This part locks the disc of an 80 mm butterfly valve to its stem, so that the stem can turn the disc both ways.

- The stem is hardened stainless steel, 12.65 mm in diameter. It stands in a 12.7 mm bore through the disc's hub, which is cast 316 and 23 mm across at this place.
- A 6 mm hole runs square through hub and stem, across their common axis.
- Torque: 40 N m in service; 67 N m if the disc jams at the highest air pressure.
- It stands in the flow: water up to 110 °C and 16 bar.
- No play may develop between disc and stem, and the part must never drop into the pipe.
- It may be destroyed when the valve is overhauled.
- 5,000 a year.

The torque shears the pin where it crosses the stem's surface, on both sides. At 40 N m each crossing carries 40,000 / 12.65 = 3.16 kN, which is 111 MPa on 28.5 mm². A jam at 67 N m raises that to 186 MPa, still below the shear yield of about 230 MPa for cold-drawn 316. The same alloy as the disc also avoids a corrosion couple between the two.

It is turned from bar. The shank is 6.025 mm, a drive fit in the 6 mm hole, so the joint starts without play. The pin is 25.5 mm long and stands 1.25 mm out of the hub at each side. Once driven, both ends are peened to 6.8 mm heads, wider than the hole, so it cannot leave even if the fit loosens. The heads taper to 5 mm at their tips. For overhaul one head is drilled off.

The part in CadQuery (millimetres):

```python
"""Disc pin. Driven through hub and stem, then peened at both ends."""

import cadquery as cq

COLLAR_D = 23
PIN_D = 6
PIN_SHANK = 6.025
PIN_HEAD = 6.8
PIN_L = COLLAR_D + 2.5

end = [(PIN_SHANK, COLLAR_D / 2), (PIN_HEAD, COLLAR_D / 2), (PIN_HEAD, PIN_L / 2 - 0.6), (PIN_D - 1, PIN_L / 2)]
outline = [(d, -z) for d, z in end[::-1]] + end

result = (
    cq.Workplane("XZ")
    .polyline([(0, -PIN_L / 2), *[(d / 2, z) for d, z in outline], (0, PIN_L / 2)])
    .close()
    .revolve(360, (0, 0, 0), (0, 1, 0))
)
```
